The robot's mast lift runs on this upright. Heights are above the lower deck; x is from the lead screw.

It stands between deck and upper ring, 681 apart. Both have M5 clearance holes at x ±55 and 4 mm dowel holes at ±40, 5 in front of the rail face. Behind it go two 15 mm rails, 640 long, at x ±42: M4 every 60, the first at 44. The right rail needs a straight reference. The lead screw runs 14 behind the rail face; its end housings are 48 across and up to 16 high. Two M8 x 1 switches look back at x 15, heights 60 and 560.

In front: converter (M4, 50 × 68, centred at 120), relay (M4, 50 × 82, at 222), board (M3, 60 × 146, at 458), camera bracket (M4, x −28, at 294 and 334), panel bracket (M4, x ±22, at 367).

The raised mast can put 150 N m into it at height 592. 300 a year.

Everything on the lift takes its line from this piece, so it is one flat plate of 6061-T6, 124 wide and 10 thick. It is laser cut, then milled square at both ends to 681. The threads and dowel holes are made in a jig.

Each end has M5 threads 16 deep and press holes for 4 mm dowels in the plate's edge. The dowels place it and the screws only pull. Three more dowels, at heights 74, 344 and 614, give the right rail its straight line.

The screw's housings reach 24 − 14 = 10 mm forward, right through the plate. Notches 56 wide and 22 deep clear them at both ends.

Two windows of 44 × 70 lie on the middle line. The upper one is the weak section: 72 mm of metal between window, rail holes and edges. With pinned ends the bending there is 150 × 592/681 = 130 N m, or about 110 N/mm² without counting the rails. The alloy yields at about 240.

CAD program (CadQuery, mm):

```python
"""Backbone. The deck, from which the brief counts heights, is at y = 350; the rail face is z = 0, and z points to the front."""

import cadquery as cq

WINDOW_Z = 664
PANEL_SCREW_UP = (93, 717)
STROKE = 500


def pair(x, y=0): return [(-x, y), (x, y)]


def grid(w, h, x=0, y=0): return [(x + i * w / 2, y + k * h / 2) for i in (-1, 1) for k in (-1, 1)]


DOWEL_D = 4
DOWEL_L = 12
DOWEL_PRESS = 3.98
DECK_TOP = 350
UPPER_Z = 1031
FRAME_H = UPPER_Z - DECK_TOP
HOUSING_D = 48
BACKBONE_W, BACKBONE_T = 124, 10
BACKBONE_SCREWS, BACKBONE_DOWELS = (pair(x) for x in (55, 40))
DOWEL_PROUD = 5
RAIL_X = 42
RAIL_Z = 374
RAIL_L = 640
RAIL_PITCH = 60
RAIL_HOLES = [RAIL_Z + 20 + RAIL_PITCH * i for i in range(11)]
RAIL_PINS = [(RAIL_X - 7.5 - DOWEL_D / 2, RAIL_Z + z) for z in (50, RAIL_L / 2, RAIL_L - 50)]  # the right rail lies against them; the carriage sets the left one
NUT_Z = 892
LIFT_HALL_X, LIFT_HALL_Z = 15, NUT_Z + 18
CONVERTER_Z = 470
CONVERTER_PITCH = (50, 68)
RELAY_Z = 572
RELAY_PITCH = (50, 82)
CAMERA_BRACKET_SCREWS = [(-28, WINDOW_Z + k * 20) for k in (-1, 1)]
PANEL_BRACKET_SCREWS = pair(22, PANEL_SCREW_UP[1])
MOTION_BOARD_Z = 808
MOTION_BOARD_PITCH = (60, 146)


def feet(pitch, at=(0, 0)):
    """The two or four screws of a unit whose holes lie pitch apart."""
    return sorted(set(grid(*pitch, *at)))


def windows(places, w, h, r):
    """Cutters for openings of w by h with corners of radius r, centred at places."""
    return cq.Workplane("XY").pushPoints(places).rect(w, h).extrude(BACKBONE_T).edges("|Z").fillet(r)


def backbone_blank(extra=0):
    """Drawn as seen from the front, with y at the height that it has in the robot; extra is left on both ends for milling."""
    return (
        cq.Workplane("XY", origin=(0, DECK_TOP - extra, 0))
        .box(BACKBONE_W, FRAME_H + 2 * extra, BACKBONE_T, centered=(True, False, False))
        .cut(windows([(0, DECK_TOP), (0, UPPER_Z)], HOUSING_D + 8, 44, 6))  # clear of the screw's bearing housings
        .cut(windows([(0, MOTION_BOARD_Z), (0, 962)], 44, 70, 10))
    )


plate = (
    backbone_blank()
    .faces(">Z").workplane(origin=(0, 0, 0))
    .pushPoints([p for z in RAIL_HOLES for p in pair(RAIL_X, z)]).hole(4)
    .pushPoints(RAIL_PINS).hole(DOWEL_PRESS)
    .pushPoints(feet(CONVERTER_PITCH, (0, CONVERTER_Z)) + feet(RELAY_PITCH, (0, RELAY_Z)) + CAMERA_BRACKET_SCREWS + PANEL_BRACKET_SCREWS).hole(4)
    .pushPoints(feet(MOTION_BOARD_PITCH, (0, MOTION_BOARD_Z))).hole(3)
    .pushPoints([(LIFT_HALL_X, LIFT_HALL_Z), (LIFT_HALL_X, LIFT_HALL_Z - STROKE)]).hole(8)  # M8 x 1
)
for z, way in ((DECK_TOP, -1), (UPPER_Z, 1)):
    end = cq.Workplane("XZ", origin=(0, z, BACKBONE_T / 2))
    plate = plate.cut(end.pushPoints(BACKBONE_SCREWS).circle(5 / 2).extrude(way * 16))
    plate = plate.cut(end.pushPoints(BACKBONE_DOWELS).circle(DOWEL_PRESS / 2).extrude(way * (DOWEL_L - DOWEL_PROUD + 2)))

result = plate
```
